This is the frame and fixed front handle of a hand rivet gun. Measured from the pivot axis, a nose tube points forward 13 mm above it; its 21.5 mm shoulder bears 22.2 mm ahead, and its 18.5 mm spigot passes through and is swaged over inside. A lever 19.5 mm wide swings on a 7.85 mm pivot pin, enters from behind and stops against the frame's front wall. Two spare nosepieces with M6 x 0.75 threads and 10 mm hexagons are stored on the front, clear of the hand. A soft grip with a socket 115 mm deep, 16.3 x 18.4 mm at its mouth and 13.9 x 13.4 mm at its end, pushes on from below; its mouth is 109 mm below the pivot. At the proof pull of 8 kN the hand presses with 590 N, 200 mm below the pivot. The tool is used in rain; 50,000 a year are made by a pressing works without welding.

A U of 2.5 mm S355MC, web forward, makes frame and handle in one pressing. It is 25 mm wide, which leaves the lever 0.25 mm each side. The pivot carries 8.6 kN, so its holes see 8600/(2 x 2.5 x 7.85) = 219 MPa, well under yield. They are reamed after forming so that they line up.

A spot face 0.8 mm deep seats the nose squarely and lets its shoulder reach over the cheeks. The bridge above the nose hole is only about 4 mm high; I expect some bedding-in there, and it needs a proof test.

The spares need more thread than the sheet gives, so collars 12 and 32 mm below the pivot are extruded 1.5 mm inward, which makes the holes 4 mm long. Below the head the channel narrows into a tang. Three shallow barbs in its free edges face upward and hold the grip. Powder coat keeps off the rain, with the threads, the pivot holes, and the nose hole and its spot face masked: a coat of 0.06 to 0.08 mm would narrow the pivot holes to 7.84 to 7.88 mm and take the pin's play.

CAD program (FreeCAD, mm):

```python
"""Body."""

import FreeCAD as App
import Part
from FreeCAD import Vector
from math import radians, sin, tan


def slope(angle):
    return tan(radians(angle))


X, Y, Z = Vector(1, 0, 0), Vector(0, 1, 0), Vector(0, 0, 1)
WEB, REAR, ARM = 23, 14.5, 13  # from the pivot to the body's front, to its rear edge and to the nose's axis
WEB_TOP, CHEEK = 26.5, [(REAR, 28, 4), (REAR, -8, 5), (0, -42, 25)]
SPARES = (-12, -32)
COLLAR_D, COLLAR, COLLAR_R = 7.8, 4, 0.5  # extruded holes, whose threads only store the spares
SHEET, RADIUS, WIDTH, NECK = 2.5, 4.5, 25, 61
KNEE = (App.Placement(Vector(-WEB, 0, -48), App.Rotation(Y, -6.5))
        * App.Placement(Vector(), App.Rotation(Z, 180)))
TANG_WIDTH, TANG_DEPTH, TAPER = 17, 19, 1.25
BLEND_R, WAIST, RUN_IN, SIDE_TAPER = 150, -60, 5, 0.6  # the body narrows below its waist
TANG_END_R = 4
BARBS, BARB_HEIGHT, BARB_RAMP, BARB_R = (-55, -67, -79), 1, 8, 0.5  # cut into the tangs' edges
GRIP_LENGTH = 119
GRIP_FLOOR = 4
NOSE_D = 21.5
WEB_HOLE = 18.5
SEAT_D, SEAT = NOSE_D + 0.2, 0.8  # spot face in the web, so that the nose bears over the cheeks
THREAD = 6
PIVOT_HOLE = 8
TANG = GRIP_LENGTH - GRIP_FLOOR
COLLAR_SECTION = [(0, 0), (THREAD, 0), (THREAD, SHEET), (COLLAR_D / 2, SHEET, COLLAR_R), (COLLAR_D / 2, COLLAR), (0, COLLAR)]


def side(place, x=0, z=0):
    """A point of that frame in the side view."""
    point = place.multVec(Vector(x, 0, z))
    return point.x, point.z


def rounded(origin, across, *corners):
    """An upright face; a corner's third number is its radius. The first corner is sharp."""
    points = [origin + across * x + Z * z for x, z, *_ in corners]
    edges, last = [], points[0]
    for before, corner, after, (_, _, *radius) in zip(points, points[1:], [*points[2:], points[0]], corners[1:]):
        if radius:
            back = (before - corner).normalize()
            onward = (after - corner).normalize()
            half = back.getAngle(onward) / 2
            reach = radius[0] / tan(half)
            start, end = corner + back * reach, corner + onward * reach
            middle = corner + (back + onward).normalize() * (radius[0] / sin(half) - radius[0])
            edges.append(Part.LineSegment(last, start).toShape())
            edges.append(Part.Arc(start, middle, end).toShape())
            last = end
        else:
            edges.append(Part.LineSegment(last, corner).toShape())
            last = corner
    edges.append(Part.LineSegment(last, points[0]).toShape())
    return Part.Face(Part.Wire(edges))


def shrunk(inset, *corners):
    """Corners of a counterclockwise outline whose sides all move in by the inset."""
    moved = []
    for before, (x, y, *radius), after in zip([corners[-1], *corners], corners, [*corners[1:], corners[0]]):
        corner = Vector(x, y, 0)
        toward = (corner - Vector(*before[:2])).normalize()
        onward = (Vector(*after[:2]) - corner).normalize()
        point = corner + Z.cross(toward + onward) * (inset / (1 + toward.dot(onward)))
        change = -inset if toward.cross(onward).z > 0 else inset
        moved.append((point.x, point.y, *[r + change for r in radius]))
    return moved


def mouth():
    """A grip's frame: on the web where it enters, x outward, z along the tang's middle."""
    return KNEE * App.Placement(Vector(0, 0, -NECK), App.Rotation(Y, -TAPER))


def tang(z):
    """The tang's web, free edge and half width at z of the grip."""
    lean = z * slope(TAPER)
    return lean, -TANG_DEPTH - lean, TANG_WIDTH / 2 + (z - RUN_IN) * slope(SIDE_TAPER)


def tang_edge(start):
    """Corners of a tang: down its barbed free edge from start, and out across its end."""
    barb = [(0, 0), (BARB_HEIGHT, BARB_RAMP), (0, BARB_RAMP + BARB_HEIGHT / 2)]
    corners = [(0, start, 30), *[(cut, z - drop, BARB_R) for z in BARBS for cut, drop in barb], (0, -TANG, TANG_END_R)]
    edge = [(*side(mouth(), tang(z)[1] + cut, z), radius) for cut, z, radius in corners]
    return [*edge, side(mouth(), 40, -TANG)]


def half_widths():
    """Corners (y, z) of a channel's side, from the top down."""
    start, end = [(tang(z)[2], side(mouth(), 0, z)[1]) for z in (RUN_IN, -TANG - 20)]
    return [(WIDTH / 2, 50), (WIDTH / 2, WAIST, BLEND_R), (*start, BLEND_R), end]


def channel(inset=0):
    """The room that a channel's outside encloses, overlong; with an inset of one sheet, its inside."""
    knee, end, plan = side(KNEE), side(KNEE, 0, -NECK - TANG - 15), half_widths()
    far = knee[0] + 70
    profile = shrunk(inset, (far, 45), (knee[0], 45), (*knee, BLEND_R), end, (far, end[1]))
    front = shrunk(inset, *[(-y, *rest) for y, *rest in plan], *reversed(plan))
    room = rounded(Vector(0, -WIDTH, 0), X, *profile).extrude(Y * (2 * WIDTH))
    room = room.common(rounded(Vector(-100, 0, 0), Y, *front).extrude(X * 200))
    # the long edges between the web and the cheeks
    edges = [edge for edge in room.Edges
             if abs(edge.CenterOfMass.y) > 1 and edge.BoundBox.XMax < far - 10]
    return room.makeFillet(RADIUS - inset, edges)


def body_outline():
    return [(-WEB - 1, WEB_TOP), *CHEEK, *tang_edge(RUN_IN)]


outline = rounded(Vector(0, -WIDTH, 0), X, *body_outline()).extrude(Y * (2 * WIDTH))
outline = outline.cut(Part.makeCylinder(PIVOT_HOLE / 2, 2 * WIDTH, Vector(0, -WIDTH, 0), Y))
body = channel().cut(channel(SHEET)).common(outline)

nose = Vector(-WEB, 0, ARM)
body = body.cut(Part.makeCylinder(WEB_HOLE / 2, WEB, nose, X))
body = body.cut(Part.makeCylinder(SEAT_D / 2, SEAT, nose, X))

collar = rounded(Vector(), X, *COLLAR_SECTION).revolve(Vector(), Z, 360)
collar.rotate(Vector(), Y, 90)
for z in SPARES:
    body = body.fuse(collar.translated(Vector(-WEB, 0, z)))
for z in SPARES:
    body = body.cut(Part.makeCylinder(THREAD / 2, WEB, Vector(-WEB, 0, z), X))

result = body.removeSplitter()
Part.show(result)
```
